A thumb-operated catch keeps the hinged filter lid of a pool robot shut; it sits in a 48 mm wide pocket in the lid and hooks under the edge of the fixed strip beside it. Measured from the strip's edge and up from the pocket's floor, the strip's underside is 4.5 mm up and its flange 2.5 mm thick, the pocket's far wall is 42 mm away, and a 6 mm spring, 20 mm long when fitted, pushes from that wall 4 mm above the floor with 9 N, rising to 15 N after the 6 mm of travel. The floor is 2.5 mm thick and has two slots, 7.4 mm wide, from 10.3 to 23.7 mm out and 14 mm either side of the middle; wet thumbs, chlorine and sun are normal, and 120,000 are needed a year.

The catch slides on the lid for years without grease, so I mould it in acetal. Plain acetal chalks and turns brittle in the sun, so it must be a grade stabilised against ultraviolet. A tongue 30 mm wide and 3.6 mm thick reaches 3.5 mm under the strip's edge with 0.8 mm of air above it. Six millimetres of travel draws it 2.5 mm clear.

The body is a shell with a 2 mm roof and sides, open below so that it leaves the tool straight. A rib across the top gives a wet thumb something to push against 15 N. Inside, a cross wall 22 mm from the strip's edge takes the spring, and two side walls keep it from buckling.

Two bosses of 7.1 mm pass through the slots and end 0.2 mm below the floor. Screws with washers then tighten on the bosses and leave the lid free between washer and catch. The bosses also guide the slide.

CAD program (FreeCAD, mm):

```python
"""Lid catch. X runs from the strip toward the pocket's far wall, Z up: the strip's edge is at x = 56, the pocket's floor at z = 236, its middle at y = 0."""

import math
import FreeCAD as App
import Part
from FreeCAD import Vector

SKIN = 2.5
DRAFT, LEAST_DRAFT = 1.0, 0.6
SMALL_PILOT = 2.8
STRIP_X = 56.0
POCKET_Y = 24.0
POCKET_Z = 236.0
CATCH_SCREW = (70.0, 14.0)
CATCH_X, CATCH_SEAT_X, CATCH_SPRING_Z = (60.0, 90.0), 78.0, 240.0


def lean(depth, draft=LEAST_DRAFT):
    return abs(depth) * math.tan(math.radians(draft))


def outline(rect, z, inset=0.0):
    """A wire around rect (x0, x1, y0, y1, corner radius) at height z, moved inward by inset."""
    x0, x1, y0, y1, r = rect
    x0, x1, y0, y1 = x0 + inset, x1 - inset, y0 + inset, y1 - inset
    if not r:
        return Part.makePolygon([Vector(x0, y0, z), Vector(x1, y0, z), Vector(x1, y1, z), Vector(x0, y1, z), Vector(x0, y0, z)])
    r -= inset
    m = r * (1 - math.sqrt(0.5))
    bends = [
        (Vector(x0, y0 + r, z), Vector(x0 + m, y0 + m, z), Vector(x0 + r, y0, z)),
        (Vector(x1 - r, y0, z), Vector(x1 - m, y0 + m, z), Vector(x1, y0 + r, z)),
        (Vector(x1, y1 - r, z), Vector(x1 - m, y1 - m, z), Vector(x1 - r, y1, z)),
        (Vector(x0 + r, y1, z), Vector(x0 + m, y1 - m, z), Vector(x0, y1 - r, z)),
    ]
    edges = []
    for bend, after in zip(bends, bends[1:] + bends[:1]):
        edges.append(Part.Arc(*bend).toShape())
        edges.append(Part.LineSegment(bend[2], after[0]).toShape())
    return Part.Wire(edges)


def prism(rect, start, end, draft, inset=0.0):
    """A solid that has its outline at start and narrows by the draft toward end."""
    return Part.makeLoft([outline(rect, start, inset), outline(rect, end, inset + lean(end - start, draft))], True, True)


def cone(d, spot, start, end, draft):
    depth = end - start
    return Part.makeCone(d / 2, d / 2 - lean(depth, draft), depth, Vector(*spot, start))


CATCH_SCREWS = [(CATCH_SCREW[0], s * CATCH_SCREW[1]) for s in (-1, 1)]

foot, top, cap = POCKET_Z + 0.1, POCKET_Z + 13, (*CATCH_X, 0.3 - POCKET_Y, POCKET_Y - 0.3, 3)

catch = prism(cap, foot, top, DRAFT)
catch = catch.makeFillet(2, [e for e in catch.Edges if e.BoundBox.ZMin > top - 0.1])
catch = catch.cut(prism(cap, foot, top - 2, DRAFT, 2))

tongue = Part.makeBox(CATCH_X[0] + 1 - (STRIP_X - 3.5), 30, 3.6, Vector(STRIP_X - 3.5, -15, foot))
tip = Vector(STRIP_X - 3.5, 0, foot + 3.6)
tongue = tongue.makeFillet(0.5, [e for e in tongue.Edges if e.CenterOfMass.distanceToPoint(tip) < 0.01])
catch = catch.fuse(tongue).removeSplitter()

catch = catch.fuse(prism((CATCH_X[0] + 6, CATCH_X[0] + 8.4, -16, 16, 1), top - 1, top + 3, 3)).removeSplitter()
catch = catch.fuse(prism((CATCH_SEAT_X - 2, CATCH_SEAT_X, -5, 5, 0), top - 1, foot, LEAST_DRAFT)).removeSplitter()
for y0, y1 in ((-5, -3.4), (3.4, 5)):
    catch = catch.fuse(prism((CATCH_SEAT_X - 2, CATCH_X[1] - 1, y0, y1, 0), top - 1, foot, LEAST_DRAFT)).removeSplitter()
catch = catch.cut(Part.makeBox(CATCH_X[1] - CATCH_SEAT_X, 6.8, CATCH_SPRING_Z + 3.4 - foot, Vector(CATCH_SEAT_X + 1, -3.4, foot)))

bosses = [cone(7.1, spot, POCKET_Z - SKIN - 0.2, top - 1, -LEAST_DRAFT) for spot in CATCH_SCREWS]
holes = [cone(SMALL_PILOT + 0.15, spot, POCKET_Z - SKIN - 0.2, top - 2, LEAST_DRAFT) for spot in CATCH_SCREWS]
catch = catch.fuse(bosses).removeSplitter().cut(holes)

result = catch.removeSplitter()
Part.show(result)
```
